The left and right of an amplifier's transformer cover are closed by this piece, 40 a year. Measure from the cover's centre on the metal plate that it stands on. Front and back boards of oak, 8 mm thick and 75 mm high with outer faces 110 mm apart, and a 12 mm oak top whose underside is at 71 mm, all stop 117 mm out. A transformer reaches 109 mm out, and the washers of the plate's bolts begin at 135 mm. The plate is 3 mm thick and has a 7.5 mm hole 119 mm out, on the centre line, for a 6 × 25 mm beech peg that keeps the cover from turning about its one screw. Hands that lift the amplifier by its cover load each end with about 80 N.

The three boards need a seat that squares them up and hides their ends. A rebate 4 mm deep does both: 8 mm wide at the sides, 12 mm at the top. The middle stands in to 113 mm and stays 4 mm clear of the transformer.

The piece is oak, 110 × 83 × 12 mm, and ends 125 mm out, 10 mm short of the washers. Its grain runs from front to back, so it swells in height together with the front and back boards glued to it. Half of the 80 N on each side rebate, over 75 × 8 mm, is below 0.1 MPa.

A 6 mm hole goes 20 mm up from the lower edge, at mid-thickness, with 3 mm of wood on either side. The peg sits 19 mm deep and 6 mm shows, enough to pass the plate.

The outer edges and upper corners are rounded to 8 mm.

CAD program (FreeCAD, mm):

```python
"""Cover end, lying on its inner face: y is up from the plate, z is outward, and z = 0 is 113 mm out from the cover's centre."""

import FreeCAD as App
import Part
from FreeCAD import Vector

COVER_W = 110
COVER_H = 83
COVER_R, REBATE = 8, 4  # sides and lips are one radius thick
DOWEL_D = 6
DOWEL_IN = 19
COVER_T = COVER_R + REBATE

end = Part.makeBox(COVER_W, COVER_H, COVER_T, Vector(-COVER_W / 2, 0, 0))
outer_edges = [
    e for e in end.Edges if e.CenterOfMass.z > 1 and e.CenterOfMass.y > 1
]
end = end.makeFillet(COVER_R, outer_edges)

inner_w = COVER_W - 2 * COVER_R
rebate = Part.makeBox(COVER_W, COVER_H, REBATE, Vector(-COVER_W / 2, 0, 0)).cut(
    Part.makeBox(inner_w, COVER_H - COVER_T, REBATE, Vector(-inner_w / 2, 0, 0))
)
dowel_hole = Part.makeCylinder(
    DOWEL_D / 2, DOWEL_IN + 1, Vector(0, 0, COVER_T / 2), Vector(0, 1, 0)
)

result = end.cut(rebate).cut(dowel_hole)
Part.show(result)
```
